A 5 mm signal lead, with a 5.5 mm plug on its end, has to pass through a hollow wrist shaft that spins at up to 6,000 rpm. It needs a standing guide.

The shaft's bore is 10 mm. Distances run along it from the wrist centre. At 2 mm there is a fixed floor in a nylon case, in a 9.2 mm socket, with a lug 3 mm wide and 1.7 high across it. At the far end a slip ring's case begins at 68 mm. Its rotor reaches 6 mm back into the guide with a 6.7 mm stub, and has a lug 3 mm wide, from 66 to 67.7 mm. The guide must keep that rotor from turning; the torque on the guide is only the slip ring's friction and the seal's drag.

A 9 mm lip seal runs on the guide near the far end, at 120 rpm, with its lip at 64.3 mm. Grease lies outside. Once the slip ring is out, the guide must follow by hand. 600 a year.

The seal fixes the outside at 9 mm, which leaves 0.5 mm to the spinning shaft. With a 1 mm wall the bore is 7 mm, enough for the 5.5 mm plug and the 6.7 mm stub. This is a stock tube size, so I saw the piece from bright drawn 304. Its drawn surface serves the slow seal, and it needs no plating.

The length is 65.5 mm in a space of 66, so it floats by half a millimetre and is never clamped. A slot 3.4 mm wide and 2 mm deep crosses each end and takes a lug. The far one starts at 65.5 mm, so the seal's lip runs at least 1.2 mm clear of it. Even with all the float on one side, more than a millimetre of each lug stays engaged. The lugs stop rotation, so nothing is bonded and the sleeve pulls straight out.

Sawing and slotting leave sharp edges that would cut the lead's jacket, so the sleeves are tumbled.

CAD program (FreeCAD, mm):

```python
"""Guide sleeve, along z. Its end on the case's floor lies at z = 0, which is 2 mm from the wrist centre."""

import FreeCAD as App
import Part
from FreeCAD import Vector

GUIDE_SLEEVE = (7, 9, 65.5)
SLEEVE_SLOT = (3.4, 2)

bore, d, length = GUIDE_SLEEVE
width, depth = SLEEVE_SLOT

sleeve = Part.makeCylinder(d / 2, length)
sleeve = sleeve.cut(Part.makeCylinder(bore / 2, length + 2, Vector(0, 0, -1)))

# a slot across each end
for z in (length - depth, -0.5):
    sleeve = sleeve.cut(Part.makeBox(16, width, depth + 0.5, Vector(-8, -width / 2, z)))

result = sleeve
Part.show(result)
```
